- Job: the fixed abutment for the screw that tensions a rubber track.
- It stands across the flat top of a side tube, between two cheeks whose inner faces are 80 mm apart. The cheeks rise 76 mm above the tube.
- Datum: the tube's top, midway between the cheeks. The M16 screw's axis is 40 mm above it, level, and square to the plate.
- The screw turns in a bought nut with an 18.8 mm round locating collar, on the plate's front. A locknut bears on the back.
- The screw pushes back with 2.9 kN when the machine reverses at peak torque.
- Outdoor use with mud; 200 pieces a year.

The load comes square onto the plate's middle, so I let it span from cheek to cheek and weld it to them and to the tube. It is 80 mm wide and 76 mm high, which brings its top level with the cheeks.

It is S355, 8 mm thick, cut flat by laser. Taken as a simple strip between the cheeks, the moment is 2,890 x 80 / 4 = 57.8 N m. Beside the hole 57 mm of height remains, so the stress is 57,800 / (57 x 8² / 6) = 95 MPa. The weld to the tube lowers it further.

The only hole is 19 mm, 40 mm up. It centres the nut by its collar with 0.2 mm of play. Because the nut sits in front, the load presses it onto the plate and doesn't pull at its weld.

The part in CadQuery (millimetres):

```python
"""Thrust plate, drawn lying flat: y runs up from the tube's top, z from the plate's back to its front."""

import cadquery as cq

WHEEL_Z = 240  # sprocket and idler axes
BEAM = 40
SIDE_W = 80  # side tube 80 x 40
FRAME_Z = 180
FRAME_TOP = FRAME_Z + BEAM / 2
HEAVY_PLATE = 8
WELD_NUTS = {10: (17, 8, 12.5, 1.15), 12: (19, 10, 14.8, 1.4), 16: (24, 13, 18.8, 1.8)}  # DIN 929: flats, height, collar, its height
WELD_NUT_HOLE = {d: collar + 0.2 for d, (_, _, collar, _) in WELD_NUTS.items()}
NOSE_R = 36
TENSION_SCREW = 16
THRUST_H = WHEEL_Z + NOSE_R - FRAME_TOP

thrust = (
    cq.Workplane("XY")
    .box(SIDE_W, THRUST_H, HEAVY_PLATE, centered=(True, False, False))
    .faces(">Z")
    .workplane(origin=(0, WHEEL_Z - FRAME_TOP, HEAVY_PLATE))
    .hole(WELD_NUT_HOLE[TENSION_SCREW])
)

result = thrust
```
